Rotor blades for a drone are too thick to mould solid in one shot, so each gets a core, which is laid in a second mould and covered with PA6 with 30 per cent glass. Measured from the blade bolt, the finished blade has a 40 mm round eye 14 mm thick with a hole for a 12 mm bush, then is 13 mm thick at 22 mm, 9.5 at 95, 8 at 200 and 6.8 at 390 mm, with its chord growing from 32 to 94 mm and back to 71, twisted to a pitch of 381 mm for anticlockwise rotation. The bolt stands 56 mm from the rotor's axis, from which the pitch is reckoned, and from 22 mm outward the blade rises at 3.8 degrees to its flat eye. At 2,600 rpm the blade pulls about 7 kN on its bush; the core must lie centred while plastic flows round it, and 32,000 are needed a year.

The core's task is to split a thick section into layers that each cool without voids. It is 5.4 mm thick at the eye and thins to 2.2 mm towards its end at 390 mm; beyond that, and behind the spar's tail, the blade is moulded in one shot, up to about 7 mm thick. Glass-filled nylon can still form voids at that thickness, so the first blades must be sawn through there. The covering is then about 2 to 4 mm on each face.

The same glass-filled nylon is used, so that the second shot can fuse to it and both stretch alike under the 7 kN.

The spar follows the blade's twist and camber through the thickest part of the chord. Its section is a plain octagon, as its surface is never seen. Pairs of pointed studs stop about 0.6 mm short of the blade's faces and hold the spar off the second mould. They stand in two rows, one near the spar's nose and one near its tail so that it cannot roll, each with eleven pairs 37 mm apart from 17 to 387 mm. A single row of three pairs would not do: over a last gap of 190 mm, with 2.2 mm of nylon at 5 GPa when warm, 0.1 bar more on one face would bend the spar by at least 0.01 x 190^4 / (32 x 5000 x 2.2^3) = 7.6 mm, which takes both ends as clamped though the outer one can tilt, and it has under 3 mm of room. Over 37 mm the same 0.1 bar bends it by no more than 5 x 0.01 x 37^4 / (32 x 5000 x 1.8^3) = 0.1 mm, which takes both ends as loose and allows for the octagon's thin edges. The true difference in pressure is not known, and 1 bar would bend it by 1 mm, so the first blades must be sawn across the spar too. The pairs at 17 and 54 mm are there for the eye, as the mould's pin centres it but does not fix its height: held only from 91 mm outward, its end would move by at least 1.5 x 0.01 x 108^4 / (5000 x 5.4^3) = 2.6 mm of its 4.3 at 0.1 bar, right at the gate. The eye has its own hole for the bush, and the gate lands on its root.

The model, in build123d:

```python
"""Anticlockwise spar."""

import math
from build123d import *

Z = Vector(0, 0, 1)
SIDES = (1, -1)
DRAFT = 1
PIN_DRAFT = 0.6
BLADE_AT = 56
BLADE_ROOT_T = 14
BLADE_BUSH_D = 12
PROP_D = 1397
PROP_PITCH = 381
CONING = 3.8
BLADE_ROWS = [(22, 32, 13), (40, 35, 12.5), (62, 50, 11), (95, 78, 9.5), (135, 94, 8.5), (200, 94, 8), (290, 84, 7.6), (390, 71, 6.8), (490, 58, 5.5), (570, 47, 4.3), (620, 37, 3.3), (PROP_D / 2 - BLADE_AT, 22, 2.2)]  # from the bolt, chord, thickness
FOIL_TAPER = 0.55  # thins the section toward its tail: with its mass at 41 per cent of the chord the blade is free of flutter to 3500 rpm
SPAR_ROWS, SPAR_ROOT_R, SPAR_T, SKIN, SPAR_STUDS = BLADE_ROWS[:8], 16.5, (2.2, 5.4), 2.7, range(54, 388, 37)  # the thick part of the blade is moulded in two shots, so that it is solid without voids
STUD_ROWS, ROOT_STUDS, STUD_GAP = (0.2, 0.8), (17, 10), 0.6  # rows: shares of the spar's width; root: x and y of the pairs on the flat root; gap: to the blade's faces
CUT, KEEP = Mode.SUBTRACT, Mode.INTERSECT
PLANES = {"x": Plane.YZ, "y": Plane.XZ, "z": Plane.XY}  # a sketch across x is in (y, z), across y in (x, z)


def sin(a):
    return math.sin(math.radians(a))


def cos(a):
    return math.cos(math.radians(a))


def tan(a):
    return math.tan(math.radians(a))


def rounded(points):
    """The lines (start, end) and arcs (start, middle, end) of an outline through (u, v) or (u, v, corner radius), anticlockwise."""
    points = list(points)
    if sum(a[0] * b[1] - a[1] * b[0] for a, b in zip(points, points[1:] + points[:1])) < 0:
        points.reverse()
    corners = []
    for before, (u, v, *r), after in zip(points[-1:] + points, points, points[1:] + points[:1]):
        corner = Vector(u, v)
        a, b = (Vector(before[:2]) - corner).normalized(), (Vector(after[:2]) - corner).normalized()
        half = a.get_angle(b) / 2
        corners.append((corner + a * (r[0] / tan(half)), corner + (a + b).normalized() * (r[0] / sin(half) - r[0]), corner + b * (r[0] / tan(half))) if r and r[0] else (corner,))
    return [s for c, d in zip(corners, corners[1:] + corners[:1]) for s in (c, (c[-1], d[0])) if (s[0] - s[-1]).length > 1e-6]


def poly(*points):
    return Face(Wire([Edge.make_line(*s) if len(s) == 2 else Edge.make_three_point_arc(*s) for s in rounded(points)]))


def rect(u0, u1, v0, v1, r=0):
    return poly((u0, v0, r), (u1, v0, r), (u1, v1, r), (u0, v1, r))


def circles(d, *centres):
    return Sketch([Face(Wire.make_circle(d / 2, Plane((u, v, 0)))) for u, v in centres or [(0, 0)]])


def merged(*sketches, less=(), within=None, r=0):
    with BuildSketch() as sketch:
        add([f for s in sketches for f in s.faces()])
        if less:
            add([f for s in less for f in s.faces()], mode=CUT)
        if within:
            add(within, mode=KEEP)
        if r:
            fillet(sketch.vertices(), r)
    return sketch.sketch


def prism(axis, sketch, start, end, draft=0):
    """The sketch extruded along an axis; with draft it narrows from start to end."""
    sense = -1 if axis == "y" else 1
    rise, solids = Z * abs(end - start), []
    for face in sketch.faces():
        face = face if face.normal_at().Z > 0 else -face
        solid = Solid.extrude_taper(face, rise, draft) if draft else Solid.extrude(face, rise)
        solid = solid if (end - start) * sense > 0 else solid.mirror(Plane.XY)
        solids.append(solid.moved(PLANES[axis].offset(start * sense).location))
    return solids


def pad(axis, sketch, start, end, draft=0, mode=Mode.ADD):
    add(prism(axis, sketch, start, end, draft), mode=mode)


def pocket(axis, sketch, start, end, draft=0):
    pad(axis, sketch, start, end, draft, CUT)


def revolved(profile, at=(0, 0, 0), along=Z):
    """A profile of (radius, height) turned about a line."""
    return Solid.revolve(poly(*profile).moved(Plane.XZ.location), 360, Axis.Z).moved(Plane(at, z_dir=along).location)


def turn(profile, at=(0, 0, 0), along=Z, mode=Mode.ADD):
    add(revolved(profile, at, along), mode=mode)


def foil_share(x):
    """From 0 at the flat root to 1 where the aerofoil is whole."""
    return min((x - BLADE_ROWS[0][0]) / 90, 1)


def blade_point(row, share, side=0):
    """A point of a blade's section, a share of the chord behind its nose: on the back (1), the face (-1) or the camber line."""
    x, chord, thick = row
    blend = foil_share(x)
    twist = blend * math.degrees(math.atan(PROP_PITCH / (2 * math.pi * max(x + BLADE_AT, 170))))
    foil = 10 * (0.2969 * share ** 0.5 - 0.126 * share - 0.3516 * share ** 2 + 0.2843 * share ** 3 - 0.1036 * share ** 4) * (1 - FOIL_TAPER * share) / (1 - FOIL_TAPER / 4)
    oval = 2 * math.sqrt(share * (1 - share))
    half = (thick - 0.4) / 2 * (blend * foil + (1 - blend) * oval) + 0.55 * share
    ahead, camber = chord * (0.5 - 0.15 * blend - share), 0.16 * blend * chord * share * (1 - share)
    return Vector(x, ahead * cos(twist), ahead * sin(twist) + camber + side * half + (x - BLADE_ROWS[0][0]) * tan(CONING))


def chord_share(x, share):
    """The share of the blade's chord that lies at a share of the spar's width."""
    nose, tail = 0.15 - 0.06 * foil_share(x), 0.85 - 0.35 * foil_share(x) ** 2
    return nose + (tail - nose) * share


def spar_point(row, share, side=0):
    """The same as blade_point for the spar, which follows the camber line through the thick part of the section."""
    x, _, thick = row
    half = (min(max(thick - 2 * SKIN, SPAR_T[0]), SPAR_T[1]) - 0.5) * math.sqrt(share * (1 - share)) + 0.5 * share
    return blade_point(row, chord_share(x, share)) + Z * side * half


def stud_seat(x, share):
    """The middle of a pair of studs between two of the spar's sections, and half the blade's thickness there."""
    a, b = next(pair for pair in zip(SPAR_ROWS, SPAR_ROWS[1:]) if x < pair[1][0])
    part = (x - a[0]) / (b[0] - a[0])
    face, back = (blade_point(a, chord_share(a[0], share), s) * (1 - part) + blade_point(b, chord_share(b[0], share), s) * part for s in (-1, 1))
    return (face + back) * 0.5, (back - face).Z / 2


def spar_section(row):  # an octagon, blunt at nose and tail
    return Face(Wire.make_polygon([spar_point(row, share, s) for s in SIDES for share in (0.04, 0.3, 0.7, 1)[::-s]]))


def wing(sections, r, thick, ruled=False):
    """A loft of sections on a flat root, with the bore for the bush."""
    with BuildPart() as form:
        loft(sections, ruled)
        with BuildPart():
            for s in SIDES:
                pad("z", merged(circles(2 * r), poly((0, -r), (r + 8, -r, 6), (r + 8, r, 6), (0, r))), 0, s * thick / 2, 2)
        for s in SIDES:
            pad("z", rect(-r - 0.2, 2 - r, -3.1, 3.1), 0, s * 1.5, DRAFT)  # land for the gate
        for s in SIDES:
            pocket("z", circles(BLADE_BUSH_D + 0.3), s * BLADE_ROOT_T / 2, 0, PIN_DRAFT)
    return form.part


with BuildPart() as spar:
    add(wing([spar_section(row) for row in SPAR_ROWS], SPAR_ROOT_R, SPAR_T[1], ruled=True))
    seats = [stud_seat(x, share) for x in SPAR_STUDS for share in STUD_ROWS] + [((ROOT_STUDS[0], s * ROOT_STUDS[1], 0), BLADE_ROOT_T / 2) for s in SIDES]
    for at, half in seats:  # two rows of studs hold it off the faces of the second mould, and keep it from rolling
        high = half - STUD_GAP
        turn([(0, -high), (0.5, -high), (2, 0), (0.5, high), (0, high)], at)

result = spar.part
```
